A lifting frame pulls up the arms of a 680 kg workshop lift through one pin on each side. The same pin carries a safety bar that props the arm if the oil pressure goes.

Positions along the pin, outward from the leg's inner face:
- Leg: 0 to 6 mm, 16 mm hole.
- Sleeve on the arm: 7 to 74 mm, reamed 16 mm.
- Safety bar: 78 to 84 mm, 16.3 mm hole; it must swing freely under its own weight.

Requirements:
- Lifting: the leg pulls with 9.6 kN.
- Locked: the bar pushes with 9.3 kN instead.
- Leg and sleeve turn about 58° against each other in each lift. Leg and arm are weldments, so their holes may be slightly out of line.
- Room: 20 mm inside the datum, 106 mm outside it.
- It goes in from outside and must come out for service. Greased by hand.
- 6,000 a year.

The safety bar sets the worst bending, because it hangs outside the sleeve: 9.3 kN x 7 mm = 65 Nm. On a 15.8 mm pin that is about 168 MPa, which plain C45 carries without hardening. The leg sits closer to its end of the sleeve and gives less.

15.8 mm in 16 mm holes leaves 0.2 mm for grease and for whatever the welding leaves out of line.

The pin goes in from outside, so it can't have a head at the inner end. A groove there, 12 mm in diameter and 1.35 mm wide, takes a standard DIN 6799 clip just inside the leg. At the other end a 4 mm cross hole takes a split pin, with room for a washer on each side of the bar. That makes the pin 101 mm long, from 5 mm inside the datum to 96 mm outside.

It is turned from bar, with 1 mm chamfers to lead it through three holes, then cross drilled and zinc plated.

CAD program (OpenSCAD, mm):

```openscad
// Drive axle. z = 0 at its inner end, 5 mm inside the leg's inner face; z runs outward.

$fn = 96;

AXLE_D = 15.8;
AXLE_LENGTH = 101;
AXLE_HOLE = 93.5;
AXLE_GROOVE = [12, 1.35, 3.6];  // for a DIN 6799 12 clip inside the leg
AXLE_CHAMFER = 1;

module ring(outer, inner, length) {
    linear_extrude(length)
        difference() {
            circle(d = outer);
            circle(d = inner);
        }
}

// Through holes along y at [x, z], to subtract.
module cross_holes(d, points) {
    for (p = points)
        translate([p[0], 0, p[1]])
            rotate([90, 0, 0])
                cylinder(d = d, h = 400, center = true);
}

module chamfered_rod(d, length, chamfer) {
    r = d / 2;
    rotate_extrude()
        polygon([
            [0, 0],
            [r - chamfer, 0],
            [r, chamfer],
            [r, length - chamfer],
            [r - chamfer, length],
            [0, length]
        ]);
}

module axle() {
    difference() {
        chamfered_rod(AXLE_D, AXLE_LENGTH, AXLE_CHAMFER);
        translate([0, 0, AXLE_GROOVE[2]])
            ring(20, AXLE_GROOVE[0], AXLE_GROOVE[1]);
        cross_holes(4, [[0, AXLE_HOLE]]);
    }
}

axle();
```
